This member joins the mast of a 6.5 m lift to its two legs.

1. At each end it meets a flat upright plate. The plates' facing sides are 591 mm apart.
2. Two upright mast plates bear on its top and front, with their outer faces 75.5 mm either side of centre.
3. The mast's back is in front of it and the end plates stop behind it, which leaves 108 mm front to back. The end plates give 76 mm of height.
4. The overhanging load puts 3.3 kN·m on it about its long axis, shared by both ends; 5 kN·m in the proof test.
5. Any twist here is magnified at the mast's head, so it must be stiff.
6. It is used and stored on building sites, in damp.
7. Quantity: 1,500 a year.

Twist governs, so I want the largest closed section that fits: box tube of 100 x 64 mm in S355, sawn square to 591 mm. The end plates close it and can be welded all round.

Half the moment, 1.65 kN·m, goes to each end. With a 5 mm wall the shear is about 30 MPa, so strength alone would allow a thinner tube. Stiffness doesn't. Over the 220 mm from mast plate to end plate, the 5 mm wall twists about 0.0022 rad, or 14 mm at the head of the mast. A 3 mm wall would give about 22 mm.

With both ends welded shut, the air inside needs a way out during welding and in the paint oven. A 6 mm vent in the middle of the underside provides it, where rain doesn't collect. The tube is powder coated with the base.

CAD program (FreeCAD, mm):

```python
"""Cross tube."""

import FreeCAD as App
import Part
from FreeCAD import Vector

TUBE_CORNER, PLATE_T = 1.5, 6  # a tube's corner radius, in walls
BASE_H = 64
CROSS_W = 100
LEG_X = 330
SIDE_TUBE_W = 57
CROSS_L = 2 * (LEG_X - PLATE_T) - SIDE_TUBE_W
CROSS_WALL = 5  # the cross tube carries the mast's moment to the legs


def rounded_bar(x, y, length, radius):
    """Bar along z with rounded corners, centred on the origin."""
    bar = Part.makeBox(x, y, length, Vector(-x / 2, -y / 2, -length / 2))
    corners = [e for e in bar.Edges if e.BoundBox.ZLength > length / 2]
    return bar.makeFillet(radius, corners)


def box_tube(size, length, wall):
    """Stock tube along z, centred on the origin."""
    corner = TUBE_CORNER * wall
    outer = rounded_bar(size[0], size[1], length, corner)
    bore = rounded_bar(size[0] - 2 * wall, size[1] - 2 * wall, length, corner - wall)
    return outer.cut(bore)


vent = Part.makeCylinder(3, CROSS_WALL, Vector(0, -BASE_H / 2, 0), Vector(0, 1, 0))
result = box_tube((CROSS_W, BASE_H), CROSS_L, CROSS_WALL).cut(vent)
Part.show(result)
```
